A control box's processor card plugs in through the rear wall. Your part closes that opening, fixes the card to the wall and gives the fitter a grip to draw it. We need 400 a year.

Seen from behind, x runs right from the card's solder face and y up from its mid-height, in mm.

- Wall opening: within x -3.2 to 21, y ±51.
- Card's M3 threads: x 4.6, y ±44.45, in blocks ending flush with the wall's outside.
- M3 threads behind the wall: x 16.04, y ±45.
- D-sub: 12.5 x 31, centred at x 7.85, y 0.
- Lamp: x 3.6, y 37.5.
- M3 coding stud, carried by your part: x 14, y 58.5.
- Room: x -6.2 to 24.2, y -59 to 90, 50 rearwards.
- Loads: 30 N to draw the card; a 60 N tug straight back on the cable, tied to your part.
- IP20, clean cabinet air; 0.1 ohm to the wall.

The panel has to cover an opening, carry a card and take two pulls, all within a strip 30.4 mm wide. A single strip of 1.5 mm DC01 steel does this, laser-cut and bent three times. Zinc plating keeps its contact with the wall conducting.

It is 29.5 mm wide and overlaps the opening on every side. The top folds into a handle with 19 mm of finger room. Drawing the card with 30 N, 24 mm above the upper block screw, gives 30 x 24 / 8.3 mm³ = 87 MPa across the holes there. DC01 yields from 140 MPa; 1.0 mm sheet would see 196.

The foot folds into a 24 mm shelf, where two slots take the cable's tie. A 60 N tug acts 10.3 mm from the lower wall screw: 60 x 10.3 / 8.3 = 74 MPa.

The D-sub window leaves 0.5 mm all round. Holes for the block screws are 3.4 mm; those for the wall screws are 4 mm, to take up error between card and wall. The free corners of handle and shelf are rounded to 3 mm for hands and cable.

The model, in FreeCAD:

```python
"""Processor panel."""

import FreeCAD as App
import Part
from FreeCAD import Vector

T = 1.5
M3 = 3
M3_CLEAR = 3.4
M3_ROOMY = 4
CARD_W = 100
PCB_T = 1.6
SLOT_PITCH = 30.48
CARD_PLAY = 0.6
HOLDER_W = 6
HOLDER_PITCH = 88.9
LAMP_Y, LAMP_H, LAMP_HOLE, LAMPS = -37.5, 2, 3.6, ("Output", "Input", "Processor", "Supply")
HEADERS = {"Output": (16, 3.81, 3), "Input": (14, 3.5, 3), "Analogue": (10, 3.5, -17.5), "Supply": (2, 5.08, 0)}
HEADER_H = 7.25
HEADER_ENDS = 14.2
DSUBS = {"Processor": (7, 0), "Analogue": (8.8, 23.7)}
DSUB_SIZE = (12.5, 31)
WINDOW_PLAY = 0.5
PANEL_W, PANEL_X, PANEL_FOOT, PANEL_TOP, PANEL_SCREW_X = 29.5, 9, -56, 73, (PCB_T + SLOT_PITCH) / 2
HANDLE_L, HANDLE_LIP, SHELF_L, TIE_SLOT, TIE_PITCH = 22, 9, 24, (3, 8), 14
CODE_Y = 58.5
CODE_X = {"Output": -1, "Input": 4, "Analogue": 9, "Processor": 14, "Supply": 19}
GUIDE_FLOOR = 2.2
POST_L = CARD_W + CARD_PLAY + 2 * GUIDE_FLOOR
CAGE_H = POST_L + 2 * T
TAB_HOLE_Z = 9
TAB_HOLE_PITCH = CAGE_H - 2 * TAB_HOLE_Z


def bend_edges(shape, corners):
    """Edges across the panel at the given (y, z) corners."""
    middles = [Vector(PANEL_X, y, z) for y, z in corners]
    return [e for e in shape.Edges if any((e.CenterOfMass - m).Length < 1e-6 for m in middles)]


def header_length(kind):
    poles, pitch, _ = HEADERS[kind]
    return (poles - 1) * pitch + HEADER_ENDS


def window(w, h, x, y):
    """Cutter for a window with rounded corners, centred on x, y."""
    box = Part.makeBox(w, h, T, Vector(x - w / 2, y - h / 2, 0))
    return box.makeFillet(WINDOW_PLAY, [e for e in box.Edges if e.BoundBox.ZLength > T / 2])


def hole(d, x, y):
    return Part.makeCylinder(d / 2, T, Vector(x, y, 0))


def tie_slot(x, z):
    """Cutter for a slot through the shelf, its length running rearwards (z), centred on x, z."""
    r = TIE_SLOT[0] / 2
    s = TIE_SLOT[1] / 2 - r
    a, b = Vector(x + r, PANEL_FOOT, z + s), Vector(x - r, PANEL_FOOT, z + s)
    c, d = Vector(x - r, PANEL_FOOT, z - s), Vector(x + r, PANEL_FOOT, z - s)
    outline = Part.Wire([
        Part.Arc(a, Vector(x, PANEL_FOOT, z + s + r), b).toShape(),
        Part.LineSegment(b, c).toShape(),
        Part.Arc(c, Vector(x, PANEL_FOOT, z - s - r), d).toShape(),
        Part.LineSegment(d, a).toShape(),
    ])
    return Part.Face(outline).extrude(Vector(0, T, 0))


kind = "Processor"

windows = [(HEADER_H, header_length(kind), HEADERS[kind][2])] if kind in HEADERS else []
windows += [(*DSUB_SIZE, DSUBS[kind][1])] if kind in DSUBS else []

# bent sheet, drawn with sharp bends that are then rounded
outside = [(PANEL_FOOT, 0), (PANEL_TOP, 0), (PANEL_TOP, HANDLE_L)]
inside = [(PANEL_FOOT + T, T), (PANEL_TOP - T, T), (PANEL_TOP - T, HANDLE_L - T)]
section = [
    (PANEL_FOOT, SHELF_L),
    *outside,
    (PANEL_TOP - HANDLE_LIP, HANDLE_L),
    (PANEL_TOP - HANDLE_LIP, HANDLE_L - T),
    *reversed(inside),
    (PANEL_FOOT + T, SHELF_L),
]
points = [Vector(PANEL_X - PANEL_W / 2, y, z) for y, z in section]
panel = Part.Face(Part.makePolygon(points + points[:1])).extrude(Vector(PANEL_W, 0, 0))
panel = panel.makeFillet(T, bend_edges(panel, inside))
panel = panel.makeFillet(2 * T, bend_edges(panel, outside))

# free corners of the shelf and of the handle's lip
panel = panel.makeFillet(2 * T, [
    e for e in panel.Edges
    if abs(e.Length - T) < 1e-6 and e.CenterOfMass.z > HANDLE_L - T and e.CenterOfMass.y < PANEL_TOP - 3 * T
])

cutters = [window(w + 2 * WINDOW_PLAY, h + 2 * WINDOW_PLAY, PCB_T + w / 2, -y) for w, h, y in windows]
if kind in LAMPS:
    cutters.append(hole(LAMP_HOLE, PCB_T + LAMP_H, -LAMP_Y))
for side in (-1, 1):
    cutters.append(hole(M3_CLEAR, PCB_T + HOLDER_W / 2, side * HOLDER_PITCH / 2))
    cutters.append(hole(M3_ROOMY, PANEL_SCREW_X, side * TAB_HOLE_PITCH / 2))
cutters.append(hole(M3, CODE_X[kind], CODE_Y))  # the pin finds a hole in the rear wall only at a slot for this kind of card
for side in (-1, 1):
    cutters.append(tie_slot(PANEL_X + side * TIE_PITCH / 2, SHELF_L - TIE_SLOT[1]))

result = panel.cut(cutters)
Part.show(result)
```
